A fitter turns this valve needle to throttle the air that cushions a cylinder's piston, with up to 10 bar behind it, briefly more. Two per cylinder, 24,000 a year.

Its hole, in depths from the cover's face:
- 0.3 to 6: a fixed ring with a 6.8 mm bore, fitted after the needle, whose inner end must stop the needle from coming out
- 6 to 12.5: bore 8 mm, sealed by an O-ring 5.5x1.5
- 12.5 to 18.5: thread M5x0.5
- to 22: chamber 4.5 mm wide, where the air arrives
- at 22: sharp edge of a 2.5 mm outlet hole

The needle must close the outlet fully, open it gradually over several turns, and never stand out of the face.

Free-cutting brass turns cleanly at this size and runs well in an aluminium thread. A 6.6 mm neck passes the ring and a 7.9 mm collar does not. With the neck 5 mm long, the outer end stays at least 1 mm below the face.

The tip tapers from 3 to 1.5 mm over 3 mm and shuts on the 2.5 mm edge when the needle is 3 mm deep. That gives 2 mm of travel, four turns, and opens up to π/4 × (2.5² - 1.5²) = 3.1 mm².

The O-ring groove is 5.6 mm in diameter, which squeezes the cord by 20%. The broached socket takes a 3 mm key, and the pilot hole runs on below it to hold the chips.

The model, in OpenSCAD:

```openscad
// Needle. z = 0 is its outer end, 1 to 3 mm below the cover's face, and the tip points to -z.

$fn = 96;

eps = 0.01;

BREAK = 0.5;  // chamfers of edges
FINE_BREAK = 0.3;
POINT = tan(20);  // height of a 140 degree drill point over its radius
NEEDLE_BORE = 8;
NECK_D = 6.6;
NEEDLE_KEY = 3.05;
KEY_L = 2.5;
KEY_PILOT_D = 3.1;
KEY_PILOT_L = 3;
NECK_L = 5;
COLLAR_D = NEEDLE_BORE - 0.1;
COLLAR_END = 9;
NEEDLE_GROOVE_D = 5.6;
NEEDLE_GROOVE_W = 2;
NEEDLE_GROOVE_END = 8.2;
NEEDLE_M = 5;
NEEDLE_THREAD_END = 15;
NEEDLE_RELIEF_D = 4.2;
NEEDLE_RELIEF_W = 1;
STEM_D = 3;
STEM_END = 18;
TIP_D = 1.5;
NEEDLE_L = 21;

// Half section of a turned body, from [diameter, z] corners.
module half_section(profile) {
    polygon([for (p = profile) [p[0] / 2, p[1]]]);
}

// Half section of a ring.
module ring(inner, outer, z, width) {
    translate([inner / 2, z])
        square([(outer - inner) / 2, width]);
}

module needle() {
    c = FINE_BREAK;
    difference() {
        rotate_extrude()
            difference() {
                half_section([
                    [0, -KEY_PILOT_L - POINT * KEY_PILOT_D / 2],
                    [KEY_PILOT_D, -KEY_PILOT_L],
                    [KEY_PILOT_D, 0],
                    [NECK_D - 2 * c, 0],
                    [NECK_D, -c],
                    [NECK_D, -NECK_L],
                    [COLLAR_D, -NECK_L],
                    [COLLAR_D, -COLLAR_END],
                    [NEEDLE_M, -COLLAR_END],
                    [NEEDLE_M, BREAK - NEEDLE_THREAD_END],
                    [NEEDLE_M - 2 * BREAK, -NEEDLE_THREAD_END],
                    [STEM_D, -NEEDLE_THREAD_END],
                    [STEM_D, -STEM_END],
                    [TIP_D, -NEEDLE_L],
                    [0, -NEEDLE_L]
                ]);
                ring(NEEDLE_GROOVE_D, NEEDLE_BORE, -NEEDLE_GROOVE_END, NEEDLE_GROOVE_W);
                ring(NEEDLE_RELIEF_D, NEEDLE_BORE, -COLLAR_END - NEEDLE_RELIEF_W, NEEDLE_RELIEF_W);
            }

        // takes a 3 mm key, ISO 2936
        translate([0, 0, -KEY_L])
            cylinder(h = KEY_L + eps, r = NEEDLE_KEY / 2 / cos(30), $fn = 6);
    }
}

needle();
```
